The sliding deck of a bench robot is pulled by a toothed belt, which has to be fixed to the deck's saddle without slip. The belt runs along the saddle's flat face, its back against the metal and its teeth outward.

Datum: the saddle's face and the belt's middle height.
- Belt: 2GT, 2 mm pitch, 6 mm wide, back 0.63 mm thick, teeth about 0.75 mm high.
- Saddle: two M3 threads, 9 mm apart along the belt, 8.25 below its middle. The face ends 3.25 above the middle.
- The belt's return run passes 12 mm from the face.
- Pull: 55 N either way at a stall, reversing all day at 150 mm/s.
- The belt must come out for replacement with hand tools.
- Make 200 a year.

Friction alone would depend on how hard the screws are tightened, so the clamp takes the belt's teeth. Eight grooves at 2 mm pitch, 1.3 wide and 0.8 deep, share the 55 N: 7 N a tooth.

The screws sit below the belt, and a plain plate would tilt and pinch one edge. I give the clamp a heel that seats on the saddle and leaves a gap of 0.53 mm at the jaw. The belt's back is 0.63 mm, so it is squeezed by 0.1 mm however tight the screws are.

As drawn, that fails at the jaw's two ends. The outer grooves lie 7 mm from the clamp's middle, so the next teeth lie at 9 mm, just where the jaw ends. Half of each is caught under plain metal: 0.63 + 0.75 = 1.38 mm of belt in a gap of 0.53. That crushes the belt where the pull enters it, and can keep the heel from seating. Two more grooves must be cut at the same pitch, one at each end, half of it open to the end face.

It is 18 mm long, 16 high and 4 thick, which leaves 8 mm to the return run, or 5 over the screw heads. The grooves run out at the top, so the cutter leaves there and the belt drops in from above. Milled from 6061, jaw first, then tumbled to take the sharp edges off the grooves before it is anodised.

The model, in CadQuery:

```python
"""Belt clamp. Its heel seats on the saddle; its jaw squeezes the belt's back, and takes eight teeth in grooves.

Drawn in the robot's coordinates, z up: the saddle's face lies at y = 471 and looks toward -y, and the belt's middle is at z = 68.75."""

import cadquery as cq

CLEARANCE = {2.5: 2.9, 3: 3.4, 4: 4.5, 5: 5.5}

SADDLE_Y = 471
SADDLE_Z = (28, 72)
BELT_W = 6
BELT_Z = 68.75
BELT_PITCH, BELT_BACK, BELT_TOOTH, BELT_SQUEEZE = 2, 0.63, (1.3, 0.8), 0.1
CLAMP_X = (180, 198)
CLAMP_T = 4

CLAMP_JAW = SADDLE_Y - BELT_BACK + BELT_SQUEEZE
CLAMP_Y = (SADDLE_Y - CLAMP_T, CLAMP_JAW)

middle = sum(CLAMP_X) / 2
heel, (wide, deep) = BELT_Z - BELT_W / 2 - 1.5, BELT_TOOTH

clamp = (
    cq.Workplane("YZ", origin=(CLAMP_X[0], 0, 0))
    .polyline([
        (CLAMP_Y[0], 56),
        (SADDLE_Y, 56),
        (SADDLE_Y, heel),
        (CLAMP_JAW, heel),
        (CLAMP_JAW, SADDLE_Z[1]),
        (CLAMP_Y[0], SADDLE_Z[1]),
    ])
    .close()
    .extrude(CLAMP_X[1] - CLAMP_X[0])
)

grooves = (
    cq.Workplane("XZ", origin=(middle, CLAMP_JAW, BELT_Z + 0.5))
    .rarray(BELT_PITCH, 1, 8, 1)
    .slot2D(BELT_W + 1.6 + wide, wide, 90)
    .extrude(deep)
)

# Clearance holes
holes = (
    cq.Workplane("XZ", origin=(middle, SADDLE_Y, 60.5))
    .rarray(9, 1, 2, 1)
    .circle(CLEARANCE[3] / 2)
    .extrude(CLAMP_T)
)

result = clamp.cut(grooves).cut(holes)
```
